The body of a small pushing robot is open underneath and needs a removable cover against dust and stray fingers, 50 a year. It drops into a rebate 159 x 135 mm, 3 mm deep, with 18 mm corner radii, and lands on four printed pillars with M3 threads at x ±70.5 and y ±58.5 mm from the rebate's middle. The body's underside runs 5 mm above an indoor floor, so nothing may hang below it; inside, leads pass 7 mm above the rebate's seat, and nothing rests on the cover.

With no load to carry, the cover can be a plain plate. It is printed flat in PETG, 3 mm thick, so that it fills the rebate and ends flush with the body.

The outline is 158.4 x 134.4 mm with 17.7 mm corners, which leaves 0.3 mm a side for two printed edges. A 0.3 mm chamfer round both faces takes off the bulge of the first layer and helps the cover in.

Countersunk M3 screws keep the heads out of the ground clearance. A countersink 6.8 mm across would just sink a 6.72 mm head that sits in its middle. The through holes are 3.8 mm, coarser than usual for M3, because they lie up to 183 mm apart and must meet threads in another print. But a screw that uses the 0.4 mm of play in its hole climbs the countersink's 45° slope by as much, and its head would then hang 0.36 mm below the body, which the brief forbids. The countersinks are therefore 7.6 mm across, which sinks the head by 0.04 mm even there.

The part in FreeCAD (millimetres):

```python
"""Floor cover. A plain lid that closes the shell from below"""

import FreeCAD as App
import Part
from FreeCAD import Vector

SINK_D = 7.6  # countersink for ISO 10642, sinks the head of a screw at the side of its hole too
PLAY = 0.3  # a side, at printed faces
EDGE = 0.3  # chamfer round both faces
BODY_L = 163
BODY_W = 139
BODY_R = 20
WALL = 4
FLOOR = 3
REBATE = 2
SKIRT = WALL - REBATE  # wall left round the floor cover
FLOOR_CLEAR_D = 3.8  # coarse, for holes far apart in two prints
FLOOR_SCREWS = [(end * 70.5, side * 58.5) for end in (1, -1) for side in (1, -1)]

inset = SKIRT + PLAY
length = BODY_L - 2 * inset
width = BODY_W - 2 * inset
floor = Part.makeBox(length, width, FLOOR, Vector(-length / 2, -width / 2, 0))
corners = [e for e in floor.Edges if abs(e.CenterOfMass.z - FLOOR / 2) < 0.01]
floor = floor.makeFillet(BODY_R - inset, corners)
rims = [e for e in floor.Edges if abs(e.CenterOfMass.z - FLOOR / 2) > FLOOR / 2 - 0.01]
floor = floor.makeChamfer(EDGE, rims)
for x, y in FLOOR_SCREWS:
    floor = floor.cut(Part.makeCylinder(FLOOR_CLEAR_D / 2, FLOOR, Vector(x, y, 0)))
    # 90 degree countersink, open at the underside
    floor = floor.cut(Part.makeCone(SINK_D / 2, 0, SINK_D / 2, Vector(x, y, 0)))

result = floor
Part.show(result)
```
